Design the wall behind a drone's battery. The 4.72 kg pack rests against it through a foam pad 80 mm wide and 30 high, centred at z 158 above the ground; with the nose pointing straight up that is 46 N. The wall also has to keep the pack's bay apart from an open camera well behind it. We make 100 a year.

It stands 335 mm behind the nose tip, in a plastic shell about 183 mm wide inside, with joining strips 20 x 1 mm along the middle of roof and floor; between the strips about 185 mm of height is left. The battery's tray is 3 mm thick and lies at z 100 to 103. It ends in a tab 48 mm wide and 3 long. Two 6.5 mm power leads, fitted with lugs beforehand, pass one above the other at y 66 to the left, z 151.5 and 164.5. A 3 mm sensor lead passes at y 68 to the right, z 168.

Because the wall separates two spaces, it is a full plate with only the openings that its neighbours need. Laser-cut birch plywood, 3 mm thick, is light, bonds well to the shell and needs no tool.

To check the plate I let a vertical strip as wide as the pad carry everything alone. 46 N in the middle of 185 mm gives 2,140 N mm, and 80 mm of 3 mm plywood then sees 18 MPa. Along its face grain birch plywood bears more than twice that, and the rest of the plate helps. Across the grain, three thin plies bear only about 10 MPa, so the plate is cut with its face grain upright, and the program says so.

The outline follows the shell with 0.12 mm for adhesive, and is cut flat at roof and floor to clear the strips. A slot of 48.3 x 3.3 mm takes the tray's tab and sets its height. The power leads share an upright slot of 26 x 12 mm, large enough for their lugs, and the sensor lead gets an 8 mm hole. The plate alone doesn't part the two spaces: it leaves about 2.6 cm² open round the three leads, and the flat cuts leave gaps up to 1.2 mm high beside the strips. So the gaps are filled with thickened adhesive when the wall is bonded in, and the slot and the hole with neutral-cure silicone, from the pack's side, once the leads are laid. The silicone weighs about 1 g, and can be cut out to change a lead. The surface is varnished except where it is bonded.

The part in FreeCAD (millimetres):

```python
"""Bay former. The battery's rear stop, between its bay and the camera well.

Drawn flat: x runs to the right from the aircraft's middle, y is the height above the ground, and z runs aft from the front face.
The plywood's face grain runs along y. Thickened adhesive fills the gaps beside the strips, and silicone the slot and the hole round their leads.
"""

import math
import FreeCAD as App
import Part
from FreeCAD import Vector

SKIN = 1.2
BOND = 0.12  # bond line between a skin and what lies inside it
LINING = SKIN + BOND
PLY = 3
GLUE_PLAY = 0.3
HULL = [  # x, half width, top, bottom, fullness of the section
    (0, 0, 140, 140, 2.1), (8, 26, 164, 121, 2.1), (25, 44, 185, 108, 2.1), (60, 63, 208, 96, 2.2), (120, 79, 234, 85, 2.3),
    (200, 88, 254, 80, 2.4), (320, 93, 267, 77, 2.5), (450, 92, 271, 78, 2.6), (600, 86, 265, 89, 2.7), (750, 69, 257, 114, 2.7),
    (900, 51, 251, 146, 2.8), (1050, 35, 246, 175, 2.8), (1160, 28, 245, 190, 2.5), (1255, 23, 244, 198, 2.0)]
STRIP = (20, 1)
FORMER_X = dict(nose=58, front=162, bay=335, main=384, rear=619, tail=880)  # front faces
TRAY_Z = 100
MAIN_WAY = (-66, 158)
TAB = 24
SENSOR_HOLE = (68, 168)


def blend(rows, at):
    """The row at a place between the given ones, on smooth curves that never overshoot them."""
    k = min(max(sum(r[0] <= at for r in rows) - 1, 0), len(rows) - 2)
    step = rows[k + 1][0] - rows[k][0]
    t = (at - rows[k][0]) / step

    def slope(j, i):
        near = [(rows[m + 1][i] - rows[m][i]) / (rows[m + 1][0] - rows[m][0]) for m in (j - 1, j) if 0 <= m < len(rows) - 1]
        return 2 * near[0] * near[-1] / (near[0] + near[-1]) if near[0] * near[-1] > 0 else 0

    return [(1 + 2 * t) * (1 - t) ** 2 * rows[k][i] + t * (1 - t) ** 2 * step * slope(k, i)
            + t * t * (3 - 2 * t) * rows[k + 1][i] + t * t * (t - 1) * step * slope(k + 1, i) for i in range(1, len(rows[0]))]


def solve(function, low, high):
    """Where a function changes its sign."""
    for _ in range(30):
        middle = (low + high) / 2
        low, high = (middle, high) if (function(middle) > 0) == (function(low) > 0) else (low, middle)
    return low


def closed_curve(points):
    spline = Part.BSplineCurve()
    spline.interpolate(Points=points, PeriodicFlag=True, Parameters=[float(k) for k in range(len(points) + 1)])
    return spline.toShape()


HULL_CURVES = [(math.sqrt(x), *rest) for x, *rest in HULL]


def hull_point(x, angle, inset=0.0):
    """A point of the fuselage and its outward normal; the angle runs from the right side over the top."""
    def skin(x, a):
        half, top, bottom, n = blend(HULL_CURVES, math.sqrt(x))
        cos, sin = math.cos(math.radians(a)), math.sin(math.radians(a))
        r = (abs(cos) ** n + abs(sin) ** n) ** (-1 / n)
        return Vector(x, half * r * cos, (top + bottom) / 2 + (top - bottom) / 2 * r * sin)

    base = max(x - inset, 0.1)
    for _ in range(4 if inset else 1):
        point = skin(base, angle)
        normal = (skin(base, angle + 0.01) - point).cross(skin(base + 0.01, angle) - point).normalize()
        base = max(x + inset * normal.x, 0.1)
    point = point - normal * inset
    return Vector(x, point.y, point.z), normal


def hull_ring(x, inset=0.0):
    return [hull_point(x, 10 * k - 90, inset)[0] for k in range(36)]


MAIN_SLOT = (26, 12)


def former_outline(name):
    """The inside of the skins at the narrower face of a former, cut flat to pass the strips at crown and keel."""
    x = FORMER_X[name] + PLY * (FORMER_X[name] > 400)
    edge = lambda angle: hull_point(x, angle, LINING + STRIP[1] + BOND)[0]
    bottom, top = (edge(solve(lambda angle: edge(angle).y - STRIP[0] / 2, 0, end)).z for end in (-90, 90))
    inside = Part.Face(Part.Wire([closed_curve([Vector(p.y, p.z, 0) for p in hull_ring(x, LINING)])]))
    return inside.common(Part.makePlane(300, top - bottom, Vector(-150, bottom, 0))).Faces[0]


def tab_slots(*slots):
    """Slots (u, v, width, height) for the tabs of other plates."""
    return [Part.makeBox(width + GLUE_PLAY, height + GLUE_PLAY, PLY,
                         Vector(u - (width + GLUE_PLAY) / 2, v - (height + GLUE_PLAY) / 2, 0))
            for u, v, width, height in slots]


def upright_slot(u, v, length, width):
    r = width / 2
    low, high = v - length / 2 + r, v + length / 2 - r
    a, b = Vector(u + r, low, 0), Vector(u + r, high, 0)
    c, d = Vector(u - r, high, 0), Vector(u - r, low, 0)
    outline = Part.Wire([
        Part.LineSegment(a, b).toShape(),
        Part.Arc(b, Vector(u, high + r, 0), c).toShape(),
        Part.LineSegment(c, d).toShape(),
        Part.Arc(d, Vector(u, low - r, 0), a).toShape()])
    return Part.Face(outline).extrude(Vector(0, 0, PLY))


former = former_outline("bay").extrude(Vector(0, 0, PLY))
for slot in tab_slots((0, TRAY_Z + PLY / 2, 2 * TAB, PLY)):
    former = former.cut(slot)
former = former.cut(upright_slot(*MAIN_WAY, *MAIN_SLOT))
former = former.cut(Part.makeCylinder(4, PLY, Vector(*SENSOR_HOLE, 0)))

result = former
Part.show(result)
```
